When a breaker truck is racked in, its contacts resist with up to 1,200 N, 347 above the racking screw. That tips the truck over its front wheels. A ledge on each side, 271 behind those wheels, runs under a lip of the panel's rail and stops it. The lip presses down with at most 1,200 × 347 / 271 = 1,540 N, half of it on each ledge: 770 N.

Design that ledge, to fit either side. It sits on two flat plastic bosses, 27.7 across and 34 apart, each with an M6 screw through its middle. The lip covers a strip from 3 to 16 outside the bosses' faces, and your bearing face belongs 15 above the screws. The truck slides past the rail by 200 at each racking.

Dry indoor air, up to 40 °C. We need 3,000 a year.

An angle is the natural shape: one leg on the bosses, the other under the rail. I saw it from an extruded aluminium section whose legs already differ in thickness, so only the corners, the ends of the thinner leg and the holes are milled.

The ledge is 6 thick, 16 deep and 85 long. The upright leg is 3 thick and 52 wide. It is the weak spot: with the load in the middle of the strip, the section through the screw holes sees 770 N × 8 mm / 58 mm³ = 106 MPa. The alloy yields at about 170. A 2 mm leg would see about 250 and bend.

The leg goes on for 10 below the screws. There it presses on the bosses when the ledge is loaded, and so keeps the ledge from folding down. The cutter leaves radii of 3.5 where the leg meets the ledge. The piece is tumbled and powder-coated.

The part in build123d (millimetres):

```python
"""Shelf. Runs under a rail of the panel and keeps the truck from tipping."""

from math import acos, sin, tan
from build123d import *

FRONT = (1, 0, 0)
RIGHT = (0, 1, 0)
UP = (0, 0, 1)
SIDES = (-1, 1)
CLEAR = {3: 3.4, 4: 4.5, 5: 5.5, 6: 6.6, 8: 9, 10: 11, 12: 13.5}  # ISO 273, medium
RIB = 6
SHELF_SCREWS = [(-47, 103), (-13, 103)]
SHELF_HALF, SHELF_TOP, SHELF_OUT, SHELF_LEG, SHELF_FOOT = 42.5, 15, 16, 3, (26, -10)
SHELF_SCREW = (SHELF_SCREWS[1][0] - SHELF_SCREWS[0][0]) / 2


def on_y(y):
    """Sketch in x and z; extrudes toward -y."""
    return Plane.XZ.offset(-y)


def on_z(z):
    return Plane.XY.offset(z)


def at(point, way=UP, across=None):
    """A place with the piece's z along way and its x along across."""
    return Location(Plane(point, across or (RIGHT if way[0] else FRONT), way))


def outline(corners):
    """A face through corners (u, v) or (u, v, radius)."""
    if sum(a[0] * b[1] - a[1] * b[0] for a, b in zip(corners, corners[1:] + corners[:1])) < 0:
        corners = corners[::-1]
    points, runs, edges = [Vector(*c[:2]) for c in corners], [], []
    for k, (corner, here) in enumerate(zip(corners, points)):
        if len(corner) == 2:
            runs.append([here])
            continue
        back, on = (points[k - 1] - here).normalized(), (points[(k + 1) % len(points)] - here).normalized()
        half, r = acos(back.dot(on)) / 2, corner[2]
        runs.append([here + back * (r / tan(half)), here + (back + on).normalized() * (r / sin(half) - r), here + on * (r / tan(half))])
    for run, following in zip(runs, runs[1:] + runs[:1]):
        if len(run) == 3:
            edges.append(Edge.make_three_point_arc(*run))
        if (following[0] - run[-1]).length > 1e-6:
            edges.append(Edge.make_line(run[-1], following[0]))
    return Face(Wire(edges))


def bosses(d, length, way, points, mode=Mode.ADD):
    with Locations(*[at(point, way) for point in points]):
        Cylinder(d / 2, length, align=(Align.CENTER, Align.CENTER, Align.MIN), mode=mode)


def holes(d, depth, way, points):
    bosses(d, depth, way, points, Mode.SUBTRACT)


def through(d, way, points, reach=300):
    """Holes that run both ways from their points."""
    holes(d, 2 * reach, way, [Vector(point) - Vector(way) * reach for point in points])


def both(half):
    return -half, half


half, foot = SHELF_FOOT
with BuildPart() as shelf:
    extrude(on_z(SHELF_TOP) * outline([(-SHELF_HALF, 0), (SHELF_HALF, 0), (SHELF_HALF, -SHELF_OUT, 3), (-SHELF_HALF, -SHELF_OUT, 3)]), -RIB)
    side = [(half, foot, 3), (half, SHELF_TOP - RIB, 3.5), (SHELF_HALF, SHELF_TOP - RIB), (SHELF_HALF, SHELF_TOP)]  # round root
    extrude(on_y(0) * outline([(s * x, *rest) for s in SIDES for x, *rest in side[::s]]), SHELF_LEG)
    through(CLEAR[6], RIGHT, [(x, 0, 0) for x in both(SHELF_SCREW)])

result = shelf.part
```
